Inside each leg of a mobile robot, a gearmotor's mounting flange needs a firm seat square to the drive axis. The leg is an angle of two 3 mm aluminium walls, 91° apart, whose outer faces lie 22.7 mm from that axis. Each wall has a notch 6.3 mm high, open at its free edge and starting 57 mm from the leg's outer corner. Two M4 screws hold the flange, 25 mm to either side of the axis and 9 mm away from the corner. An 8 mm motor shaft passes down through the seat to a coupling. The screw positions must be true to the gear shaft below, although the leg is welded and may pull. Peak motor torque is 5 N m. The yearly need is 20.

Two threads have to carry the motor's torque. They lie 50 mm apart and are loaded in opposite directions, so each takes 5/0.05 = 100 N. A plate 6 mm thick gives an M4 screw one and a half diameters of thread and fills the notches with 0.15 mm of play a side.

It is laser-cut from 5052, which welds to the leg. The edges follow the leg's inner faces, and two ears reach out through the notches, so the plate sets its own height and angle in the jig. The free edge is bowed.

Welding would move finished holes. The 21 mm shaft hole and the two screw holes are therefore made afterwards, from a jig set on the gear shaft's axis.

CAD program (FreeCAD, mm):

```python
"""Motor plate."""

import math
import FreeCAD as App
import Part
from FreeCAD import Vector

SHEET = 3
SPLAY = 8.5
PLATE_EAR = (57, 71)
PLATE_NOSE = (-34, 0, 110)  # the motor plate's bowed edge
LEG_INSET = 23  # from the leg's outer faces to the drive's axis, measured level; the leg leans by SPLAY, so square to the faces it is 22.7
MOTOR_PLATE = 6
MOTOR_FLOAT = 1
FLANGE_SCREWS = [(-9, -25), (-9, 25)]  # beside the motor, where a driver comes down the leg
MOTOR_PILOT = 20


def polar(r, degrees, about=(0, 0)):
    return about[0] + r * math.cos(math.radians(degrees)), about[1] + r * math.sin(math.radians(degrees))


def outline(*corners):
    """A face through corners (x, y) or (x, y, radius)."""
    points, runs = [Vector(c[0], c[1], 0) for c in corners], []
    for k, (corner, p) in enumerate(zip(corners, points)):
        back, on = (points[k - 1] - p).normalize(), (points[(k + 1) % len(points)] - p).normalize()
        if len(corner) == 2:
            runs.append([p])
        else:
            r, half = corner[2], back.getAngle(on) / 2
            runs.append([p + back * (r / math.tan(half)), p + (back + on).normalize() * (r / math.sin(half) - r), p + on * (r / math.tan(half))])
    edges = []
    for run, after in zip(runs, runs[1:] + runs[:1]):
        if len(run) == 3:
            edges.append(Part.Arc(*run).toShape())
        edges.append(Part.LineSegment(run[-1], after[0]).toShape())
    return Part.Face(Part.Wire(edges))


def holes(points, d):
    """Round holes through the plate."""
    return [Part.makeCylinder(d / 2, MOTOR_PLATE + 2, Vector(x, y, -1)) for x, y in points]


def make_motor_plate():
    """Its ears lie in the leg's notches. Its holes are made after welding, from a jig set on the gear shaft's axis. That axis is Z here, and the leg's corner lies toward +X."""
    s = math.radians(SPLAY)
    half = 90 - math.degrees(math.acos(math.sin(s) ** 2)) / 2  # half the angle between the leg's walls
    outer, inner = (((LEG_INSET * math.cos(s) - t) / math.sin(math.radians(half)), 0) for t in (0, SHEET))
    root, end = (polar(along, 180 - half, outer) for along in PLATE_EAR)
    side = [polar(SHEET, 270 - half, root), root, (*end, 3)]
    face = outline(inner, *side, PLATE_NOSE, *[(x, -y, *r) for x, y, *r in reversed(side)])
    part = face.extrude(Vector(0, 0, MOTOR_PLATE))
    return part.cut(holes([(0, 0)], MOTOR_PILOT + MOTOR_FLOAT) + holes(FLANGE_SCREWS, 4))


result = make_motor_plate()
Part.show(result)
```
